If the carriage of a robot track overruns, it meets a rubber buffer at the track's end. This part holds the buffer and closes the ends of the track's beams. Heights are from the floor, widths from the track's centre, in mm.
- Buffer: 80 across, M12 stud 22 long, centred at height 395. It may push with 40 kN.
- Two box beams end here, each from 200 to 320 out and from 40 to 120 high. They are welded on.
- A sleeper under the beams, from 20 to 40 high and 415 out to either side, ends flush with them. So does a rail pad on each beam, from 240 out to 300 on one side and to 350 on the other. The pads are milled to 140 high after welding.
- Behind stand a cross beam, also 40 to 120 high, and two upright ribs. The ribs are 20 thick, centred 35 either side, and reach up to 430.
- Guide blocks are slid onto the rails over this part. Keep clear from 220 to 320 out, above 147.
- Two per track, 400 a year.

The buffer sits high in the middle while the beams end low and wide, so the plate is a low foot with a tapering tower. It is laser-cut from 25 mm S355.

The foot is 670 mm wide and runs from 25 to 135 mm high. It overlaps each beam by 15 mm at the outside, above and below. At the beam's sides, and above it beside the pad, this leaves a ledge for a fillet weld. The pads and the sleeper cover the rest, but they stand 5 mm past the plate's upper and lower edges, so a 5 mm fillet along these edges closes the weld all round. Its top edge stays 12 mm under the guide blocks' way.

The tower narrows from 260 mm to 110 mm at a height of 445 mm, enough to cover the ribs and the buffer. The ribs take the push, so the plate only bridges the 70 mm between their centres. Even as a point load, 40 kN gives 40,000 x 70 / 4 = 700 Nm. On an 80 mm strip, less the stud's hole, that is about 100 MPa.

The M12 thread goes right through; 25 mm holds the whole 22 mm stud.

CAD program (build123d, mm):

```python
"""End plate. It overlaps the beams' ends for a weld all round, and stays under the guide blocks' way onto the rails.
It is drawn lying down: y is the height from the floor, and the buffer sits on the face z = 0."""

from collections import namedtuple
from build123d import *

BEAM_H = 80
SLEEPER_TOP = 40
BEAM_TOP = SLEEPER_TOP + BEAM_H
RAIL_PAD_T = 25
RAIL_PAD_STOCK = 5
RAIL_Z = BEAM_TOP + RAIL_PAD_T - RAIL_PAD_STOCK
END_T = 25
BUFFER_Z = 395
BUFFER_STUD = (12, 22)
END_HALF = 335
PITCH = {3: 0.5, 4: 0.7, 5: 0.8, 6: 1, 8: 1.25, 10: 1.5, 12: 1.75, 14: 1.5, 16: 2, 20: 2.5, 24: 3, 32: 1.5}
TAP_DRILL = {3: 2.5, 4: 3.3, 5: 4.2, 6: 5, 8: 6.8, 10: 8.5, 12: 10.2, 14: 12.5, 16: 14, 20: 17.5, 24: 21, 32: 30.5}
HERE = Location()
CUT = Mode.SUBTRACT
Bore = namedtuple("Bore", "place d depth kind tap tap_depth")
hole_table = []  # a list of the drilled holes


def outline(points):
    """A sketch through (x, y) points; a third number rounds that corner."""
    with BuildSketch() as sketch:
        Polygon(*[p[:2] for p in points], align=None)
        for x, y, radius in (p for p in points if len(p) == 3):
            fillet(sketch.vertices().sort_by_distance((x, y, 0))[0], radius)
    return sketch.sketch


def spin(profile, place=HERE, mode=Mode.ADD):
    """Revolves an (r, z) profile about the z axis of place."""
    revolve(place * Plane.XZ.location * outline(profile), Axis(place), mode=mode)


def prism(sketch, z0, z1, place=HERE, mode=Mode.ADD, taper=0):
    """Extrudes a sketch from z0 to z1 of place, narrowing toward z1."""
    face = sketch.face() if sketch.face().normal_at().Z * (z1 - z0) > 0 else -sketch.face()
    extrude(place * Pos(0, 0, z0) * face, abs(z1 - z0), taper=taper, mode=mode)


def drill(places, d, depth, kind="through", tap=0, tap_depth=0):
    """Holes down -z of each place. kind: through, blind (to the drill's point), flat or reamed."""
    point = 0.3 * d if kind in ("blind", "reamed") else 0
    thread = [(d / 2, -tap_depth), (tap / 2, -tap_depth), (tap / 2, 0)] if 0 < tap_depth < depth else []
    radius = tap / 2 if tap_depth == depth else d / 2
    with BuildPart() as cutter:
        spin([(0, 0), (0, -depth), (radius, point - depth), *(thread or [(radius, 0)])])
    with Locations(*places):
        add(cutter.part, mode=CUT)
    hole_table.extend(Bore(p, d, depth, kind, tap, tap_depth) for p in places)


def tapped(places, size, depth, through=False, pitches=3):
    """Threads, drawn at their major diameter; blind ones are drilled so many pitches deeper."""
    run_out = 0 if through else pitches * PITCH[size] + 0.3 * TAP_DRILL[size]
    drill(places, TAP_DRILL[size], depth + run_out, "through" if through else "blind", size, depth)


low, high = SLEEPER_TOP - 15, RAIL_Z - 5
with BuildPart() as part:
    right = [(END_HALF, low), (END_HALF, high, 10), (130, high, 20), (55, BUFFER_Z + 50, 20)]
    prism(outline(right + [(-p[0], *p[1:]) for p in right[::-1]]), 0, -END_T)
    tapped([Pos(0, BUFFER_Z)], BUFFER_STUD[0], END_T, through=True)

result = part.part
```
